The rear right corner of a console's lid needs protection from knocks, 300 a year, with as many of the opposite hand for the left. The lid is 13 mm thick with a 10 mm chamfer at the corner, and its outer face has two M2.5 threads under a 1.5 mm sheet, 8.5 mm in from the side and 17 and 40 mm from the rear edge; another screw head sits in the lid's side 55.75 mm from the rear. The lid turns by 135 degrees about an axis 7 mm in from its rear edge and 5.5 mm below its outer face, and the deck lies 9.5 mm from that axis. The console may be at most 443 mm wide, which leaves 5 mm of room on each side of the 433 mm lid.

This is compression-moulded EPDM, 3 mm thick over the lid's outer face and side. It runs 50 mm along the side, short of the next screw, and 16 mm inward over the face.

The rear edge decides the shape. That edge swings down to the deck as the lid opens, so no rubber stands behind it. A square upper edge would still be in the way: it lies 7 mm behind and 8.5 above the axis, a radius of 11 mm against the deck's 9.5. I cut it off at 45 degrees, 4 mm each way. The furthest point left is at 9.0 mm and passes with 0.5 mm to spare.

Shoulder screws hold it. Under each head 1.25 mm of rubber is squeezed to 1.0 by the shoulder, so the screw can be tight without crushing it, and the head lies 1.2 mm below the surface. The mould parts under the flange.

CAD program (CadQuery, mm):

```python
"""Right hinge guard: x runs inward from the lid's side, y forward from its rear edge, z outward from its inner face."""

import cadquery as cq

CORNER = 10
FIT = 0.2
GUARD_SHOULDER = (4, 1, 7.5, 0.8)
SQUEEZED = 0.8
LID_T = 13
GUARD_WING, GUARD_PROUD, GUARD_Z, GUARD_T, GUARD_W = 50, 3, 7, 3, 16
HINGE_GUARD_SCREWS = [(8.5, 17), (8.5, 40)]


def corner_plan(proud, flat, wing):
    """The outside of a rubber corner, from the end of one wing to the end of the other."""
    return [(-proud, wing), (-proud, flat), (flat, -proud), (wing, -proud)]


GUARD_PLAN = corner_plan(GUARD_PROUD, CORNER - 1.3, GUARD_WING)

rubber = (
    cq.Workplane("XY", origin=(0, 0, GUARD_Z))
    .polyline(GUARD_PLAN[:2] + [(5.7, 0), (CORNER - 1, 0), (GUARD_W, 7), (GUARD_W, GUARD_WING)])
    .close()
    .extrude(LID_T + GUARD_T - GUARD_Z)
    .faces(">Z")
    .edges()
    .fillet(1.5)
)

lid = (
    cq.Workplane("XY", origin=(0, 0, GUARD_Z))
    .polyline(corner_plan(0, CORNER, 2 * GUARD_WING))
    .close()
    .extrude(LID_T - GUARD_Z)
)

rubber = (
    rubber.cut(lid)
    .faces(">Z")
    .workplane(origin=(0, 0, LID_T + GUARD_T))
    .pushPoints(HINGE_GUARD_SCREWS)
    .cboreHole(GUARD_SHOULDER[0], GUARD_SHOULDER[2] + 2 * FIT, GUARD_T - GUARD_SHOULDER[1] / SQUEEZED)
)

# swings clear of the deck
swing = (
    cq.Workplane("YZ", origin=(-GUARD_PROUD, 0, 0))
    .polyline([(0, LID_T - 1), (4, LID_T + GUARD_T), (0, LID_T + GUARD_T)])
    .close()
    .extrude(GUARD_W + GUARD_PROUD)
)

result = rubber.cut(swing)
```
